At the bottom of a gripper's mast, a round tube has to stand on a rectangular one. This piece joins them. The foot below is an upright steel box tube, 120 × 80 mm outside with 4 mm walls and 8 mm corner radii, open at its lower end. The mast above, centred on it, is a steel tube 60.3 mm across with an 8 mm wall, open at the top. Four upright ribs, 8 mm thick, brace the mast; they lie 34° either side of the 120 mm direction and reach 57 mm from the centre. The joint carries about 2 kN and a bending moment of 1.25 kN·m across the 80 mm direction, of which 0.92 kN·m comes and goes with each pick. Liquid must not collect in the mast. Yearly need: 20.

All the bending passes from a round wall into a rectangular one through this plate. In the loaded direction the two wall centres are only 12 mm apart (38 less 26 mm), so the lever is short. A 12 mm plate, half as thick again as the mast's wall, bridges it, and the ribs spread the force towards the corners.

S355 matches both tubes and welds to them. The plate is laser-cut in one pass, hole included.

The outline is the foot's own, 120 × 80 mm with 8 mm corners, so one seam runs round it without a step. The ribs end inside that outline: at 34° and 57 mm their tips lie 47 mm along and 32 mm across.

A 20 mm hole in the middle drains the mast into the open foot. It sits well inside the mast's 44.3 mm bore, away from the welded ring.

CAD program (CadQuery, mm):

```python
"""Foot cap."""

import cadquery as cq

FOOT_W = 120
FOOT_D = 80
FOOT_R = 8
FOOT_CAP_T = 12
VENT_D = 20

result = (
    cq.Workplane("XY")
    .rect(FOOT_W, FOOT_D)
    .extrude(FOOT_CAP_T)
    .edges("|Z")
    .fillet(FOOT_R)
    .faces(">Z")
    .workplane(origin=(0, 0, 0))
    .hole(VENT_D)
)
```
